Load trays on a tracked rig are bolted down onto 40 × 40 × 3 mm hollow cross members with M8 bolts of class 8.8, each tightened to about 17 kN. The bolt runs right through the hollow section, with 3 mm tray sheet on top and a 13 mm hexagon nut below. Design the piece that lets the bolt be tightened fully without squashing the section. Holes in the cross member can be cut to suit, within its 31 mm flat. It will be welded in and painted. There are eight per rig, so 320 a year.

A 3 mm wall would dish under 17 kN, so the clamping force needs its own path from tray to nut. A short tube gives it one: 14 mm outside with a 2.5 mm wall, sawn to 40 mm so that both ends are flush with the cross member's outer faces.

The 9 mm bore leaves 0.5 mm round an M8 bolt, enough to find the tray's hole. The ring's area is π/4 × (14² − 9²) = 90 mm², so 17 kN stresses it to 188 MPa, well inside S355.

The 14 mm outside also gives the 13 mm nut a seat across its flats, and needs only a small hole through each wall. Plain sawn stock, square at both ends, is all that 320 a year asks for.

The model, in CadQuery:

```python
"""Bearer sleeve."""

import cadquery as cq

BEARER = (40, 40, 3)
BOLT_SLEEVE = (14, 2.5)  # lets an M8 bolt clamp a hollow section


def ring(d, bore, length):
    return cq.Workplane("XY").circle(d / 2).circle(bore / 2).extrude(length)


section = BOLT_SLEEVE
length = BEARER[1]

result = ring(section[0], section[0] - 2 * section[1], length)
```
